Two circuit boards of an airplane, one above the other, need a platform between two upright plywood frames. The frames are 2 mm thick and their facing sides stand 77 mm apart; each has two slots, 6.25 mm wide and 2.25 mm high, 16 mm either side of the centreline. The boards share four M3 holes on a 30.5 mm square whose centre lies 44 mm behind the front frame, their screws end in flanged insert nuts with a 4.1 mm barrel pushed in from below and glued, and the stack weighs under 0.1 kg, or 4 N in a 4 g pull-up; 3,000 platforms a year.

A flat piece of 2 mm plywood fits the slots as it is, so I laser cut it and add nothing. The body is 77 x 44 mm. Two tabs at each end, 6 mm wide, reach 2 mm into the frames and end flush with their far sides, where they are glued.

Four 4.2 mm holes take the insert nuts, whose flanges bear underneath, so the screws pull them against the wood. The barrels have 0.1 mm of play; the glue keeps the nuts from dropping out and from turning with the screws.

Two windows, 16 and 20 mm long and 26 mm wide, save weight. They stay clear of the four holes. Across the larger one 18 mm of plywood remains: 4 N at mid-span gives 77 N mm / 12 mm³ = 6.4 MPa.

The part in CadQuery (millimetres):

```python
"""Tray. The origin is the centre of the four holes, on the underside; X runs aft.
FORMERS (the frames' front faces) and BOARD_X (the holes' centre) are measured from the airplane's nose."""

import cadquery as cq

PLY = 2
TAB = 6
FORMERS = (330, 409)
TRAY_HALF = 22
TRAY_TAB_Y = 16
BOARD_X = 376
STACK_PITCH = 30.5
SIDES = (1, -1)  # starboard, port

front, back = FORMERS[0] + PLY - BOARD_X, FORMERS[1] - BOARD_X
tray = (
    cq.Workplane("XY")
    .moveTo((front + back) / 2, 0)
    .rect(back - front, 2 * TRAY_HALF)
    .extrude(PLY)
    .pushPoints([(x, side * TRAY_TAB_Y) for x in (front, back) for side in SIDES])
    .rect(2 * PLY, TAB)
    .extrude(PLY)
    .rarray(STACK_PITCH, STACK_PITCH, 2, 2)
    .circle(2.1)
    .cutBlind(PLY)
)
for x0, x1, width in ((front + 6, -22, 26), (-10, 10, 26)):  # lightening windows
    window = (
        cq.Workplane("XY")
        .moveTo((x0 + x1) / 2, 0)
        .rect(x1 - x0, width)
        .extrude(PLY)
        .edges("|Z")
        .fillet(6)
    )
    tray = tray.cut(window)

result = tray
```
